This part joins two stranded cables, up to 17.3 mm across and 310 A each, to a flat bus bar in a dry 600 V panel, and 100,000 are needed a year at 90 g or less. Taking the stud's centre on the bar face as datum, the M8 stud carries an 18 mm washer, the cables enter from the rear with axes 12.4 and 36.6 mm up, and two upright 11/16-16 UN headless screws, 22.2 mm long with full thread from 2 mm above the tip, press on them from above at 28.4 mm (lower cable) and 53.4 mm (upper) behind the stud. Each screw presses with 8.9 kN and must clear its cable while still in its thread, handling puts 300 N up or down on the cable entry with only the stud end supported, and the room is 30 mm wide and reaches 75 mm behind the stud.

Two screws worked from above, one behind the other at two heights, give a stair. Its section is the same across the width, so it is cut from an extruded 6061-T6 profile, then drilled, tapped and tin plated. Aluminium carries the current within 90 g.

The bores are 19 mm, for 1.7 mm of play. At 25.4 mm wide, the side walls are 3.2 mm thick and carry 8,900 / (2 × 3.2 × 25) = 56 MPa as a mean. The lower floor is only 2.9 mm thick, and 2.5 mm under the point of the screw seat's cone, so a torque test must confirm it.

The lower bore ends in the tang's root, which stops its cable; the upper runs through. Below each bore's axis an 18 mm relief frees the screw's crests, and the drill's cone below it is the screw's seat.

The tang is 7.6 mm thick: 300 × 65.9 / (17 × 7.6² / 6) = 121 MPa beside the 8.4 mm stud hole, half of yield.

The part in CadQuery (millimetres):

```python
"""Body. The origin is on the bar face at the tang's end, mid-width; the stud's centre is at x = 10.3."""

from math import radians, tan
import cadquery as cq

LENGTH, WIDTH = 76.2, 25.4
STEP_L = 25
TANG_L = LENGTH - 2 * STEP_L
TANG_H, LOWER_H, UPPER_H = 7.6, 27, 52.5
CORNER_R, ROOT_R = 0.8, 1.2
STUD_X, STUD_D, STUD_SINK_D = 10.3, 8.4, 10.2
BORE_D, DRILL_POINT = 19, 140
LOWER_BORE_Z, UPPER_BORE_Z = 12.4, 36.6
LOWER_BORE_L, UPPER_BORE_L = 2 * STEP_L, STEP_L + ROOT_R  # both are open at the rear face
BORE_POINT_L = BORE_D / 2 / tan(radians(DRILL_POINT / 2))
ENTRY_CHAMFER = 0.8  # gathers the strands at the rear mouths
THREAD_D, THREAD_SINK_D = 17.46, 19
TAP_DRILL_D = 15.9
LOWER_X, UPPER_X = TANG_L + STEP_L / 2, LENGTH - STEP_L / 2
RELIEF_D, RELIEF_PAST = 18, 7  # thread relief below the bore's axis, in which the screw's crests run free
SEAT_L = TAP_DRILL_D / 2 / tan(radians(DRILL_POINT / 2))  # the tap drill's cone is the screw's seat
BORES = [(LOWER_BORE_Z, LOWER_BORE_L), (UPPER_BORE_Z, UPPER_BORE_L)]
BARRELS = {"lower": (LOWER_X, LOWER_H, LOWER_BORE_Z), "upper": (UPPER_X, UPPER_H, UPPER_BORE_Z)}
STAIR = [  # x, z, corner radius
    (0, 0, CORNER_R), (LENGTH, 0, CORNER_R),
    (LENGTH, UPPER_H, CORNER_R), (LENGTH - STEP_L, UPPER_H, CORNER_R),
    (LENGTH - STEP_L, LOWER_H, ROOT_R), (TANG_L, LOWER_H, CORNER_R),
    (TANG_L, TANG_H, ROOT_R), (0, TANG_H, CORNER_R),
]

body = (
    cq.Workplane("XZ")
    .polyline([(x, z) for x, z, _ in STAIR])
    .close()
    .extrude(WIDTH / 2, both=True)
)
for x, z, radius in STAIR:
    body = body.edges("|Y").edges(cq.selectors.NearestToPointSelector((x, 0, z))).fillet(radius)

# Cable bores
r = BORE_D / 2
for z, depth in BORES:
    bore = (
        cq.Workplane("XY", origin=(LENGTH, 0, z))
        .polyline([(0, 0), (0, r + ENTRY_CHAMFER), (-ENTRY_CHAMFER, r), (-depth, r),
                   (-depth - BORE_POINT_L, 0)])
        .close()
        .revolve(360, (0, 0, 0), (1, 0, 0))
    )
    body = body.cut(bore)

# Screw holes, each with its thread relief and seat
for x, top, bore_z in BARRELS.values():
    relief = (
        cq.Workplane("XZ", origin=(x, 0, bore_z))
        .polyline([(0, 0), (0, -RELIEF_PAST - SEAT_L), (TAP_DRILL_D / 2, -RELIEF_PAST),
                   (RELIEF_D / 2, -RELIEF_PAST), (RELIEF_D / 2, 0)])
        .close()
        .revolve(360, (0, 0, 0), (0, 1, 0))
    )
    body = (
        body.copyWorkplane(cq.Workplane("XY", origin=(0, 0, top)))
        .pushPoints([(x, 0)])
        .cskHole(THREAD_D, THREAD_SINK_D, 90, depth=top - bore_z)
        .cut(relief)
    )

# Mounting hole
body = (
    body.copyWorkplane(cq.Workplane("XY", origin=(0, 0, TANG_H)))
    .pushPoints([(STUD_X, 0)])
    .cskHole(STUD_D, STUD_SINK_D, 90)
)

result = body
```
